Needed: edge protection for the deck of a small quadcopter, which runs into walls and slides along the ground. One design must fit nose and tail, so 6,000 are needed a year.

The datum is midway between two standoffs on the deck's underside, with -y pointing outward.
- The deck is 2 mm thick. Standoffs stand on it at x = ±13.5, with M3 screws entering from below.
- The deck's end has a lobe round each standoff, reaching x = ±18 and y = -4.5. Between the lobes its edge lies at y = -1.
- At the tail, another part stands on the deck and overhangs its edge, so nothing may rise above the deck's top face.
- The ground is 10.5 mm below the datum.
- It must stay on in a crash, take scrapes from -10 to 40 °C, and be replaceable with a hex key.

A hard cap would crack or pass the knock on, so the bumper is TPU. It is a shallow tray: a 2 mm floor under the deck and a 1.6 mm wall round its edge, with 0.1 mm of play. The wall stops 0.1 mm below the deck's top face and so clears the part that overhangs the tail.

The tray follows both lobes and runs 5.5 mm inward past the standoffs, so the wall wraps their sides as well as the end. The standoffs' own screws pass through two 3.2 mm holes in the floor and pinch it against the deck, which adds no fasteners.

At 6,000 a year a mould pays. The tray opens straight upward, has no undercut and is under 4 mm high, so a plain two-part mould makes it.

The model, in OpenSCAD:

```openscad
// Bumper. Its origin lies under the plate, between the two standoffs; it faces -y.

$fn = 96;
eps = 0.01;

SIDES = [-1, 1];
PLATE_T = 2;
POST_X = 13.5;  // the standoffs
NOSE_Y = -76;
M3_HOLE = 3.2;
END_LOBE = [[-7, 1, 3], [-4.5, 4.5, 2.5], [4.5, 4.5, 4.4], [4.5, -3, 4]];
NOSE_LOBE = [for (c = END_LOBE) [POST_X + c[0], NOSE_Y - c[1], c[2]]];
MIDDLE_EDGE = concat(NOSE_LOBE, [[14, -68, 6]]);
SOFT_WALL = 2;
SOFT_PLAY = 0.1;
BUMPER_BACK = 5.5;

half = concat([for (c = MIDDLE_EDGE) [c[0], c[1] - NOSE_Y, c[2]]], [[14, 20, 3]]);

function unit(v) = v / norm(v);
function xy(c) = [c[0], c[1]];

// The arc of radius r that rounds corner p between its neighbours.
function rounded(before, p, after, r) =
    let (
        a = unit(before - p),
        b = unit(after - p),
        h = acos(a * b) / 2,
        centre = p + unit(a + b) * r / sin(h),
        from = p + a * r / tan(h) - centre,
        start = atan2(from[1], from[0]),
        turn = (a[0] * b[1] - a[1] * b[0] < 0 ? 1 : -1) * (180 - 2 * h),
        steps = ceil($fn * abs(turn) / 360)
    )
    [for (i = [0:steps])
        let (t = start + turn * i / steps)
        centre + r * [cos(t), sin(t)]];

// A face inside corners [x, y, radius].
module outline(corners) {
    n = len(corners);
    polygon([
        for (i = [0:n - 1])
            each rounded(
                xy(corners[(i + n - 1) % n]),
                xy(corners[i]),
                xy(corners[(i + 1) % n]),
                corners[i][2]
            )
    ]);
}

function other_side(corners) =
    [for (i = [len(corners) - 1:-1:0]) [-corners[i][0], corners[i][1], corners[i][2]]];

module symmetric(half) {
    outline(concat(half, other_side(half)));
}

module bumper() {
    difference() {
        translate([0, 0, -SOFT_WALL])
            linear_extrude(SOFT_WALL + PLATE_T - 0.1)
                intersection() {
                    offset(delta = SOFT_PLAY + SOFT_WALL - 0.4) symmetric(half);
                    translate([-30, -BUMPER_BACK - 10])
                        square([60, 2 * BUMPER_BACK + 10]);
                }

        linear_extrude(PLATE_T)
            offset(delta = SOFT_PLAY) symmetric(half);

        for (i = SIDES)
            translate([i * POST_X, 0, -SOFT_WALL - eps])
                cylinder(d = M3_HOLE, h = SOFT_WALL + 2 * eps);
    }
}

bumper();
```
